The cap closes the top of an air nailer's reservoir and houses the valve that opens the cylinder. Heights are from its gasket face, on the piston axis.
- Body: its head has bowed sides and a 4 mm wall, is 105 mm wide and runs from 53 mm before the axis to 67 mm behind it, with a flat pad 30 mm wide that reaches 56 mm before it; four M6 bolts on a 76 mm square; a 4 mm pilot hole comes up 53 mm behind the axis and must feed the room above the valve.
- Valve: lower face at 5.2, lifts 5. Skirt 61.7 mm across and 15 high, with a 56 × 3.1 O-ring; neck 30.7 mm, up to 40.2, with a 26 × 2.5 ring centred at 33.2.
- Valve spring: 55.5 mm outside, upper seat at 49.2.
- A collar of 69 mm round the cylinder ends at 10.8 and must be kept from rising.
- Spent air comes up through the neck and leaves at the top, under a deflector held by a central M8 bolt, which also carries a 31.8 mm rubber stop. The deflector is 2 mm thick, with a 13.4 mm hole, and turns on the cap against a 14 × 3 O-ring.
- 8.3 bar; 4,000 a year.

Everything opens up or down, so the cap is one A380 die casting with a straight pull. Only seal faces, the tube's end, bores, threads and passages are machined, and it is powder coated.

A tube with a wall of about 3.5 mm hangs inside as the valve's cylinder, bored to 62 mm; its end stands 0.4 mm over the collar. The neck runs in a 31 mm bore. The larger bore stops 0.5 mm short of the neck's boss, so the cast 20° lead-in there survives and the small ring isn't cut going in. The large ring's lead-in is steeper, so that ring is greased.

The pilot air goes up a 4 mm drilling and across at 40.2 mm into the spring's room. An M5 set screw shuts the cross hole's outer end. Six cored ports round the neck carry the exhaust to a recess under the deflector.

The bolts' seats lie only 10.2 mm up, in open corners, which keeps the screws short.

The model, in CadQuery:

```python
"""Cap. Heights count from the nailer's tip, so the gasket face lies at z = 304.8; x points to the rear."""

from math import radians, tan
import cadquery as cq

STOCK = 0.5  # on cast faces that are machined
GASKET = 0.8  # fibre sheet
BODY_TOP = 304
HEAD_FRONT, HEAD_REAR, HEAD_SIDE, HEAD_CORNERS = -53, 67, 52.5, (-45, 51, 45)
PAD_X, PAD_Y, PAD_Z = -56, 15, (281, 314)
WALL = 4
CAP_BOLTS = [(x, y) for x in (-38, 38) for y in (-38, 38)]
PILOT_X = 53
PILOT_D = 4
CAP_Z, CAP_SEAT, CAP_BAND, CAP_TOP = BODY_TOP + GASKET, 315, 319, 367
VALVE_BORE, NECK_BORE, TUBE_Z, NECK_Z, CEILING, RECESS_Z = 62, 31, 316, 332.5, 354, 358
VALVE_BORE_END, NECK_MOUTH, NECK_LEAD = NECK_Z - 0.5, 33, 20  # the valve's bore ends short of the neck, whose mouth is a cast lead-in to ISO 3601-2
CROSS_Z = 345
DEFLECTOR_Z, DEFLECTOR_T = CAP_TOP + 0.3, 2


def outline(*corners):
    """A face from (x, y) or (x, y, radius) corners."""
    face = cq.Face.makeFromWires(cq.Wire.makePolygon([cq.Vector(c[0], c[1], 0) for c in corners], close=True))
    for x, y, radius in (c for c in corners if len(c) > 2):
        corner = min(face.Vertices(), key=lambda v: (v.Center() - cq.Vector(x, y, 0)).Length)
        face = face.fillet2D(radius, [corner])
    return face


def turned(*corners):
    """A round solid from the (diameter, height) or (diameter, height, radius) corners of its section."""
    section = outline(*[(d / 2, *rest) for d, *rest in corners]).rotate(cq.Vector(0, 0, 0), cq.Vector(1, 0, 0), 90)
    return cq.Solid.revolve(section, 360, cq.Vector(0, 0, 0), cq.Vector(0, 0, 1))


def ring(inner, outer, z0, z1):
    return turned((inner, z0), (outer, z0), (outer, z1), (inner, z1))


def plug(d0, d1, z0, z1):
    return turned((0, z0), (d0, z0), (d1, z1), (0, z1))


def drilled(d, depth, thread=0, thread_depth=0, point=140):
    """A blind hole down from z = 0, with the drill's point and its thread at the major diameter."""
    mouth = [(thread, 0), (thread, -thread_depth), (d, -thread_depth)] if thread else [(d, 0)]
    return turned((0, 0), *mouth, (d, -depth), (0, -depth - d / 2 / tan(radians(point / 2))))


def flared(face, height, taper):
    """A solid up from a level face, its sides leaning out by a negative taper."""
    wire = face.outerWire()
    top = wire.offset2D(-height * tan(radians(taper)), "intersection")[0]
    return cq.Solid.makeLoft([wire, top.moved(cq.Location(cq.Vector(0, 0, height)))])


def head_plan(z, inset=0):
    """The four bowed sides that the body's head, the gasket and the cap share."""
    front, rear, side = HEAD_CORNERS[0] + inset, HEAD_CORNERS[1] - inset, HEAD_CORNERS[2] - inset
    wire = (
        cq.Workplane("XY")
        .moveTo(front, -side)
        .threePointArc(((front + rear) / 2, inset - HEAD_SIDE), (rear, -side))
        .threePointArc((HEAD_REAR - inset, 0), (rear, side))
        .threePointArc(((front + rear) / 2, HEAD_SIDE - inset), (front, side))
        .threePointArc((HEAD_FRONT + inset, 0), (front, -side))
        .close()
        .val()
    )
    face = cq.Face.makeFromWires(wire)
    return face.fillet2D(5, face.Vertices()).moved(cq.Location(cq.Vector(0, 0, z)))


def pad_plan(z, inset=0):
    """The flat pad on the front of head and cap."""
    face = outline((PAD_X + inset, 0), (PAD_X + inset + 0.5, -PAD_Y, 1), (-47, -PAD_Y), (-47, PAD_Y), (PAD_X + inset + 0.5, PAD_Y, 1))
    return face.moved(cq.Location(cq.Vector(0, 0, z)))


def pilot_boss(z):
    """Round the pilot passage, with a rib to the rear wall."""
    face = outline((PILOT_X - 4, -4, 3.8), (PILOT_X + 2, -4, 2), (PILOT_X + 5, -2.2, 2), (75, -2.2), (75, 2.2), (PILOT_X + 5, 2.2, 2), (PILOT_X + 2, 4, 2), (PILOT_X - 4, 4, 3.8))
    return face.moved(cq.Location(cq.Vector(0, 0, z)))


def head(*levels):
    """The head's plan lofted through (z, inset) levels."""
    return cq.Solid.makeLoft([head_plan(*level).outerWire() for level in levels], True)


def corners(r, z0, z1, taper):
    """The four corners round the cap bolts, reaching r inward from each."""
    block = flared(outline((-20, -20, r), (20, -20, r), (20, 20, r), (-20, 20, r)), z1 - z0, taper)
    return cq.Compound.makeCompound(
        [block.moved(cq.Location(cq.Vector(x + (20 - r) * x / abs(x), y + (20 - r) * y / abs(y), z0))) for x, y in CAP_BOLTS]
    )


def bosses(z0, z1, taper, r):
    """The cap bolts' bosses: the front pair fills its corners, the rear pair stands on the side walls."""
    solids = []
    for x, front in ((-38, -20), (38, -r)):
        plan = outline((front, 20), (front, -r, r - 0.5), (r, -r, r - 0.5), (r, 20))
        boss = flared(plan, z1 - z0, taper).moved(cq.Location(cq.Vector(x, 38, z0)))
        solids += [boss, boss.mirror("XZ")]
    return cq.Compound.makeCompound(solids)


def exhaust_ports():
    port = plug(5.7, 6.6, CEILING - 8.5, RECESS_Z).translate(cq.Vector(17, 0, 0))
    return cq.Compound.makeCompound(
        [port.rotate(cq.Vector(0, 0, 0), cq.Vector(0, 0, 1), 60 * k + 30) for k in range(6)]
    )


def cap_outside():
    bolt_hole = turned((0, CAP_Z - STOCK), (6.6, CAP_Z - STOCK), (7.6, CAP_SEAT), (12.4, CAP_SEAT), (13, CAP_BAND), (0, CAP_BAND))
    body = (
        cq.Workplane(obj=head((CAP_BAND, 1.2), (CAP_TOP, 6.5)))
        .edges(">Z")
        .fillet(2)
        .cut(corners(8.5, CAP_BAND, CAP_TOP + 1, -2))
        .union(head((CAP_Z - STOCK, 0), (CAP_BAND, 0.4)))
        .union(cq.Solid.extrudeLinear(pad_plan(CAP_Z - STOCK), cq.Vector(0, 0, PAD_Z[1] - CAP_Z), 1.5))
        .cut(cq.Compound.makeCompound([bolt_hole.moved(cq.Location(cq.Vector(x, y, 0))) for x, y in CAP_BOLTS]))
    )
    # Exhaust recess round the deflector's spigot, and six exhaust ports
    body = (
        body.cut(turned((21, RECESS_Z, 1), (58, RECESS_Z, 1.5), (60, CAP_TOP), (20.4, CAP_TOP), (20.4, DEFLECTOR_Z - 2.5)))
        .cut(ring(13, 21, DEFLECTOR_Z - 2.5, CAP_TOP))
        .union(plug(13, 12.8, DEFLECTOR_Z - 2.5, DEFLECTOR_Z + DEFLECTOR_T))
        .cut(exhaust_ports())
        .cut(plug(5.4, 6.4, CEILING, CAP_TOP + 3))
    )
    # cores out the rib of the pilot passage
    depth = CAP_TOP - CROSS_Z - 10
    draft = 2 * depth * tan(radians(2.5))
    slot = (
        cq.Workplane("XY", origin=(46, 0, CAP_TOP))
        .slot2D(14 + 5, 5)
        .workplane(offset=-depth)
        .slot2D(14 + 5 - draft, 5 - draft)
        .loft()
    )
    return body.cut(slot)


def cap_core():
    """The reservoir round the valve's tube, the spring pocket and the neck's bore."""
    low, neck = CAP_Z - STOCK, NECK_BORE - 0.6
    cross_rib = outline((30, -4.2), (66, -4.2), (66, 4.2), (30, 4.2)).moved(cq.Location(cq.Vector(0, 0, CROSS_Z - 6)))
    return (
        cq.Workplane(obj=head((low, WALL + 0.5), (CAP_BAND, WALL + 1), (CAP_TOP - WALL, WALL + 6)))
        .edges(">Z")
        .fillet(1)
        .cut(bosses(low, CAP_SEAT, -2, 6.5))
        .cut(corners(11.5, CAP_SEAT - WALL, CAP_TOP, -2))
        .cut(flared(pilot_boss(low), CAP_TOP - low, -0.7))
        .cut(flared(cross_rib, 30, -1))
        .cut(plug(69, 71.5, TUBE_Z - STOCK, CAP_TOP))
        .union(turned((0, TUBE_Z - STOCK), (VALVE_BORE - 0.6, TUBE_Z - STOCK), (58.4, CEILING, 0.8), (45.5, CEILING, 0.8), (44, NECK_Z),
                      (NECK_MOUTH, NECK_Z, 0.5), (neck, NECK_Z + (NECK_MOUTH - neck) / 2 / tan(radians(NECK_LEAD))), (NECK_BORE - 2.2, CEILING), (0, CEILING)))
        .union(plug(VALVE_BORE + 2, VALVE_BORE - 1, TUBE_Z - STOCK, TUBE_Z - STOCK + 2.3))  # lead-in for the skirt's ring
        .union(exhaust_ports())
    )


cap = (
    cap_outside()
    .cut(cap_core())
    .cut(cq.Workplane("XY", origin=(0, 0, CAP_Z)).rect(300, 300).extrude(-10))
    .cut(plug(70, 70, TUBE_Z - 1, TUBE_Z))
    .cut(plug(VALVE_BORE, VALVE_BORE, TUBE_Z, VALVE_BORE_END))
    .cut(plug(NECK_BORE, NECK_BORE, NECK_Z, CEILING))
    .cut(plug(8, 8, CEILING, CAP_TOP + 5))
)

# Pilot passage: up from the gasket, then across to the spring pocket; a set screw shuts its mouth
riser = drilled(PILOT_D, CROSS_Z + 2 - CAP_Z).rotate(cq.Vector(0, 0, 0), cq.Vector(1, 0, 0), 180)
cross = drilled(4.2, 36, 5, 8.5).rotate(cq.Vector(0, 0, 0), cq.Vector(0, 1, 0), 90)

result = cap.cut(riser.translate(cq.Vector(PILOT_X, 0, CAP_Z))).cut(cross.translate(cq.Vector(64, 0, CROSS_Z)))
```
